This rail closes the foot of a vanity's open back frame. 1,000 a year.

- Datum: its underside, level with the case's, and the middle of its length.
- Back posts at ±700 mm, each with 8 mm holes, 16 mm deep, at heights 19 and 51 mm.
- Floor board, 18 mm thick, from height 2 to 20 mm. It meets the rail's front and has 8 mm dowel holes, 20 mm deep, at height 11 mm, at ±220 and ±600 mm.
- Two dividers stand on the floor board at ±145 mm, with 8 mm dowel holes, 20 mm deep, at height 45 mm.
- A 6 mm back panel covers the rail's rear, 20 mm behind the floor board's edge. Its screw holes are at height 35 mm, every 220 mm from the middle out to ±660 mm.
- Plumbing openings start at height 250 mm.
- Load: as the lower chord of the back, about 550 N along its length.
- Damp wall behind.

The rail has to meet the floor board at 11 mm and the dividers at 45 mm, so it needs height more than strength. I make it 70 mm high, which leaves 21 mm of wood above the dividers' dowels and stays far below the plumbing. It fills the 20 mm between floor board and back panel.

The load is small: 550 N on 1400 mm² is 0.4 MPa, so pine does. Two dowels at each end, 32 mm apart, keep the rail from twisting in the posts.

The holes in the front face are 12 mm deep, leaving 8 mm behind them. The seven pilot holes for the back panel's screws are 15 mm deep from the rear and run at mid-height, clear of the dowel holes above and below. The blank is plain 1400 mm stock, crosscut and bored in a jig, then painted with the case.

The model, in CadQuery:

```python
"""Lower back rail. The origin is its middle, 35 mm above the underside; its front looks toward -Y."""

import cadquery as cq

WIDTH = 1524
OVERHANG = 10
CASE_X = WIDTH / 2 - OVERHANG
BOARD = 18
POST = 52
RAIL_X = CASE_X - POST
RAIL = 20
FLOOR_Z = RAIL - BOARD / 2
STACK_X = 136
DIVIDER_X = STACK_X + BOARD / 2
BACK_RAIL_H = 70
BACK_RAIL_T = 20
DOWEL_D = 8
IN_FACE = 12
HALVED = 16
FLOOR_DOWELS_X = [-600, -220, 220, 600]
BACK_DOWELS_Z, DIVIDER_DOWEL_Z = [-16, 16], 10  # from the middle of a back rail
BACK_SCREWS_X = [i * 220 for i in range(-3, 4)]
PILOT = 2.5
PILOT_DEEP = 14
SIDES = (-1, 1)


def bore(body, d, depth, face, points):
    """Holes at the points, from the middle of the selected face."""
    return (
        body.faces(face)
        .workplane(centerOption="CenterOfBoundBox")
        .pushPoints(points)
        .hole(d, depth)
    )


def case_rail(thickness, height, dowels_z=(0,)):
    rail = cq.Workplane("XY").box(2 * RAIL_X, thickness, height)
    for end in ("<X", ">X"):
        rail = bore(rail, DOWEL_D, HALVED, end, [(0, z) for z in dowels_z])
    return rail


def back_rail(dowel_z):
    rail = case_rail(BACK_RAIL_T, BACK_RAIL_H, BACK_DOWELS_Z)
    rail = bore(rail, DOWEL_D, IN_FACE, "<Y", [(s * DIVIDER_X, dowel_z) for s in SIDES])
    return bore(rail, PILOT, PILOT_DEEP + 1, ">Y", [(x, 0) for x in BACK_SCREWS_X])


rail = back_rail(DIVIDER_DOWEL_Z)
rail = bore(rail, DOWEL_D, IN_FACE, "<Y", [(x, FLOOR_Z - BACK_RAIL_H / 2) for x in FLOOR_DOWELS_X])

result = rail
```
